Needed: the first reduction behind a servo motor, as one gear on a fixed 1.5 mm pin. Measure z up from the thrust face at the pin's foot.

The motor's pinion has 9 teeth (module 0.25, shift +0.4) and stands 6.375 mm away, z = -0.8 to 1.1. It is inside a dome, and can be reached only through a side window between z = -0.3 and 1.35. The gear is slid in sideways before its pin goes in. The reduction here is 42:9.

On the same side and at the same distance turns the next wheel: 41 teeth, module 0.25, shift -0.45, z = 1.2 to 2.2, to be driven at 4.1:1. Another gear on the pin begins at z = 2.55.

Stall puts 4.7 N on the first mesh and 20 N on the second. Speed is 3,800 rpm, in grease. We make 20,000 a year, and can't hob under module 0.3 or grind bores under 3 mm.

The window sets the wheel. At 0.8 mm thick, with its underside near z = 0, it passes the window's roof with 0.5 mm to spare, and 4.7 N needs no more width. It has 42 teeth.

A 10-tooth pinion, 1.65 mm long, stands on the wheel and covers the next wheel's full 1 mm face. The whole gear is 2.45 mm high, which leaves it 0.1 mm of play under the gear above.

The pin is thick for such a small pinion. Between the 1.52 mm bore and the 2.06 mm root circle there is only 0.27 mm of metal. So the gear is hardened stainless 420, which carries the roughly 270 MPa at the tooth root (20 N over 1 mm, Lewis factor 0.3) and has room for what the thin rim adds.

Wheel and pinion come from one metal injection moulding, since module 0.25 is below our hobbing limit. The bore is broached before hardening.

The part in FreeCAD (millimetres):

```python
"""First gear. A thin wheel under its pinion."""

import math
import FreeCAD as App
import Part
from FreeCAD import Vector


class Gear:
    def __init__(self, module, teeth, shift, backlash, tip, root, angle=20):
        self.module = module
        self.teeth = teeth
        self.shift = shift
        self.backlash = backlash
        self.tip = tip
        self.root = root
        self.angle = angle


FIRST_WHEEL = Gear(0.25, 42, -0.4, 0.05, 10.84, 9.66)
FIRST_PINION = Gear(0.25, 10, 0.45, 0, 3.22, 2.06)
ROOT_FILLET = 0.35  # of the module
FIRST_L = 2.45
FIRST_WHEEL_T = 0.8
CENTRE_BORE = 1.52


def polar(radius, angle):
    return Vector(radius * math.cos(math.radians(angle)), radius * math.sin(math.radians(angle)), 0)


def flank(gear):
    """Five points on one involute flank, as (radius, half the tooth's angle), from its foot to the tip."""
    pressure, pitch = math.radians(gear.angle), gear.module * gear.teeth / 2
    base = pitch * math.cos(pressure)
    thickness = gear.module * (math.pi / 2 + 2 * gear.shift * math.tan(pressure)) - gear.backlash
    involute = lambda angle: math.tan(angle) - angle
    half = lambda r: math.degrees(thickness / 2 / pitch + involute(pressure) - involute(math.acos(min(base / r, 1))))
    foot = max(base, gear.root / 2)
    return [(r, half(r)) for r in (foot + share * (gear.tip / 2 - foot) for share in (0, 0.1, 0.3, 0.6, 1))]


def toothed(gear):
    """A gear's outline, with a tooth on +x. Inside the base circle the flank runs on radially, into the root fillet."""
    points, step, root, blend = flank(gear), 360 / gear.teeth, gear.root / 2, ROOT_FILLET * gear.module
    foot, root_half = points[0]
    tooth = []
    for side in (-1, 1):
        curve = [polar(r, side * a) for r, a in points]
        tooth.append(Part.Arc(*curve[:3]).toShape())
        tooth.append(Part.Arc(*curve[2:]).toShape())
        if foot > root:
            waist = polar(math.sqrt(root * (root + 2 * blend)), side * points[0][1])
            root_half = points[0][1] + math.degrees(math.asin(blend / (root + blend)))
            end = polar(root, side * root_half)
            centre = polar(root + blend, side * root_half)
            inward = ((waist + end) * 0.5 - centre).normalize()
            tooth.append(Part.LineSegment(curve[0], waist).toShape())
            tooth.append(Part.Arc(waist, centre + inward * blend, end).toShape())
    tooth.append(Part.Arc(*(polar(gear.tip / 2, side * points[-1][1]) for side in (-1, 0, 1))).toShape())
    tooth.append(Part.Arc(polar(root, root_half), polar(root, step / 2), polar(root, step - root_half)).toShape())
    edges = [edge.rotated(Vector(0, 0, 0), Vector(0, 0, 1), k * step) for k in range(gear.teeth) for edge in tooth]
    return Part.Face(Part.Wire(Part.sortEdges(edges)[0]))


def teeth(gear, z, width):
    """A toothed disc from z up."""
    return toothed(gear).translated(Vector(0, 0, z)).extrude(Vector(0, 0, width))


wheel = teeth(FIRST_WHEEL, 0, FIRST_WHEEL_T)
pinion = teeth(FIRST_PINION, FIRST_WHEEL_T, FIRST_L - FIRST_WHEEL_T)
gear = wheel.fuse(pinion).removeSplitter()
gear = gear.cut(Part.makeCylinder(CENTRE_BORE / 2, FIRST_L))

result = gear
Part.show(result)
```
